Rope must not climb off the ends of a hoist drum, and this piece stops it there. The drum barrel is a steel pipe, 457 outside and 420 inside. A 12 mm rope lies on it with its centre at 230 from the axis. At one end the rope leaves the barrel sideways and is held by a bought clamp on the outside, which has a 40 × 110 foot and two M8 screws 80 apart, with the rope midway between them. The rope pulls 7.5 kN, and at least 2.5 turns always stay on the drum. The same piece should fit all ends; we use 240 a year.

A flat ring does the job: 12 mm S355, laser-cut to 540 outside and 400 inside, then welded to the barrel. No face needs turning.

The outside diameter puts the rim 34 above the rope's outer side, nearly three rope diameters. The bore is 10 smaller in radius than the pipe's, so there is a ledge inside as well.

The rope passes through a 16 mm hole at 238 from the axis. That is slightly further out than the rope lies, so the hole's straight wall clears the barrel by 1.5 mm. Two M8 holes are tapped beside it for the clamp. With a friction of 0.1, the 2.5 dead turns cut the pull to 7.5 / 4.8 = 1.6 kN, so M8 in 12 mm plate is ample. Every ring has these holes, used or not, so there is only one kind to stock.

Both edges of the rope's hole are rounded to 3 mm before the ring is welded on. The rope bends over one of them as it turns from the barrel to the clamp, and a sharp edge would cut its wires; with both rounded, the ring fits either way round. The rounding widens the hole's mouth to 22 mm, so it reaches 1.5 mm under the barrel's outer edge and a bead there would run into it. On every ring the outside weld therefore stops 10 mm short of the mouth on either side; the weld on the inside ledge goes all round.

CAD program (build123d, mm):

```python
"""Drum flange."""

from build123d import *

def both(*sizes):
    return [side * size for size in sizes for side in (1, -1)]


def grid(us, vs):
    return [(u, v) for u in us for v in vs]


LEAD_IN = 1
ROPE = 12
DRUM_BORE = 420
DRUM_FLANGE_D = 540
DRUM_PLATE = 12
ROPE_PORT = 238
PORT_ROUNDING = 3  # the rope bends over the edge of its hole
ROPE_CLAMP_SCREWS = grid([ROPE_PORT], both(40))


def polygon(*corners):
    with BuildSketch(mode=Mode.PRIVATE) as sketch:
        Polygon(*corners, align=None)
    return sketch.sketch


def holes(diameter, spots=((0, 0),), plane=Plane.XY):
    """Through holes; one at a thread's major diameter is tapped."""
    with Locations(*[plane.location * Pos(u, v) for u, v in spots]):
        Hole(diameter / 2)


def turned(*corners, lead_in=LEAD_IN):
    """Revolves the section through these (diameter, z) corners, given anticlockwise; outer corners get a lead-in."""
    points, section = [Vector(d / 2, z) for d, z in corners], []
    for before, here, after in zip(points[-1:] + points, points, points[1:] + points[:1]):
        come, go = (here - before).normalized(), (after - here).normalized()
        sharp = lead_in and here.X > 0 and come.cross(go).Z > 0.99
        section += [here - come * lead_in, here + go * lead_in] if sharp else [here]
    revolve(Plane.XZ * polygon(*section), Axis.Z)


def ring(inner, outer, start, end, lead_in=0):
    turned((inner, start), (outer, start), (outer, end), (inner, end), lead_in=lead_in)


with BuildPart() as piece:
    ring(DRUM_BORE - 20, DRUM_FLANGE_D, 0, DRUM_PLATE)
    holes(8, ROPE_CLAMP_SCREWS)
    holes(ROPE + 4, [(ROPE_PORT, 0)])
    # Both edges of the rope's hole, the next in size after the screws'; the outside weld stops 10 short of its mouth
    fillet(piece.edges().filter_by(GeomType.CIRCLE).group_by(SortBy.RADIUS)[1], PORT_ROUNDING)

result = piece.part
```
